- Axle of a small measuring hinge on a sensor glove; it also turns the angle sensor.
- Datum: the middle of the hinge, z toward the sensor.
- The moving tongue spans z = ±2, bore 2.0, with an M1.6 set screw at z = 0 coming from +y. The pin must turn with it.
- Bushes of 2.0 bore lie from 2.05 to 4.05 on both sides, in a fork whose outer faces are at ±4.05.
- The sensor sits on a board 0.8 thick, which lies on the fork and has a 2.2 hole for the pin. The sensor's rotor lies from z = 4.95 to 6.75. Its bore is 1.8 with a flat 0.5 from the axis, a quarter turn clockwise from the set screw as seen from the sensor. No backlash is allowed.
- The hinge turns ±30° and takes 1 N m across the pin.
- Sweat.
- Make 40 a year.

The 1 N m tries to tip the tongue, so the bushes push with 1,000/6.1 = 164 N each, in opposite directions. About 1.5 mm inside a bush's middle that bends the 1.96 mm shank to some 330 MPa. Stainless 420, quenched and tempered to a yield of 600, carries it and resists sweat.

It is a turned part with two milled flats. The thin head, 3.2 mm across and 0.7 thick, stops it on the side away from the sensor. The set screw's flat is only 1.5 mm long and sits at mid-length, where this tipping load bends the pin least.

The stub is 1.8 mm across. Its flat lies 0.52 mm from the axis against the rotor's 0.5, a 0.02 mm press that removes backlash. The 0.5 mm chamfer brings the tip down to 0.4 mm from the axis, so it leads in the flat as well as the round side. A 0.3 mm chamfer would lead in only the round side: it would end 0.6 mm from the axis, and the flat would meet the rotor with a square edge, 0.02 mm too high.

The model, in build123d:

```python
"""Long pivot pin."""

from collections import namedtuple
from build123d import *

END_PLAY = 0.05
NOSE_R = 3
Bush = namedtuple("Bush", "name bore outer length flange collar")  # the flange's diameter and thickness; it lies between cheek and tongue
SMALL_BUSH = Bush("Bush", 2, 3.5, 2, 5, 0.5)
Stop = namedtuple("Stop", "name d length taper")  # a spring pin ISO 8752 in a drilled H12 hole
SMALL_STOP = Stop("Hinge stop pin", 1.5, 8, 0.35)
Hinge = namedtuple("Hinge", "tongue cheek bush nose floor eye heel horn stop stop_at lean clock pin stop_pin")
NARROW = Hinge(3, 1.5, SMALL_BUSH, NOSE_R, 4.5, 2.5, 4.2, NOSE_R, 3.4, 165, 12, 90, "Pivot pin", SMALL_STOP)  # the knuckle and the middle joint
WIDE = NARROW._replace(tongue=4, stop_at=180, lean=0, clock=-90, pin="Long pivot pin")  # the spread, which carries a finger's load across its pin
PIN_FIT, PIN_FLAT, PIN_FLAT_L, PIN_PLAY = 0.04, 0.3, 1.5, 0.1  # the shank's play in its bores; the set screw's flat lies so far inside the bore
PIN_RIM, PIN_HEAD_L, STUB_FLAT = 0.6, 0.7, 0.52  # the stub is pushed 0.02 tight into the sensor's D rotor, so that it has no backlash
LEAD_IN = 0.5  # the stub's tip ends nearer the axis than the rotor's flat, so that the stub's flat is led in too
SENSOR_T = 2
ROTOR_BORE = 1.8
CARRIER_T = 0.8


def fork_gap(hinge):
    return hinge.tongue + 2 * (END_PLAY + hinge.bush.collar)


def fork_width(hinge):
    return fork_gap(hinge) + 2 * hinge.cheek


def pin_sizes(hinge):
    """From the middle of the hinge to the head's seat, the shank's end and the stub's tip; the radii of head and shank."""
    half = fork_width(hinge) / 2
    return -half - PIN_PLAY, half - PIN_PLAY, half + CARRIER_T + SENSOR_T, hinge.bush.bore / 2 + PIN_RIM, (hinge.bush.bore - PIN_FIT) / 2


hinge = WIDE

(seat, end, tip, head, shank), stub = pin_sizes(hinge), ROTOR_BORE / 2
with BuildPart() as pin:
    with BuildSketch(Plane.XZ):
        Polygon((0, seat - PIN_HEAD_L), (head, seat - PIN_HEAD_L), (head, seat), (shank, seat), (shank, end - shank + stub), (stub, end),
                (stub, tip - LEAD_IN), (stub - LEAD_IN, tip), (0, tip), align=None)
    revolve(axis=Axis.Z)
    with Locations((0, hinge.bush.bore / 2 - PIN_FLAT, 0)):
        Box(2 * head, head, PIN_FLAT_L, align=(Align.CENTER, Align.MIN, Align.CENTER), mode=Mode.SUBTRACT)
    with Locations(Rot(0, 0, hinge.clock) * Pos(0, STUB_FLAT, end + CARRIER_T / 2)):
        Box(2 * head, head, tip, align=(Align.CENTER, Align.MIN, Align.MIN), mode=Mode.SUBTRACT)

result = pin.part
```
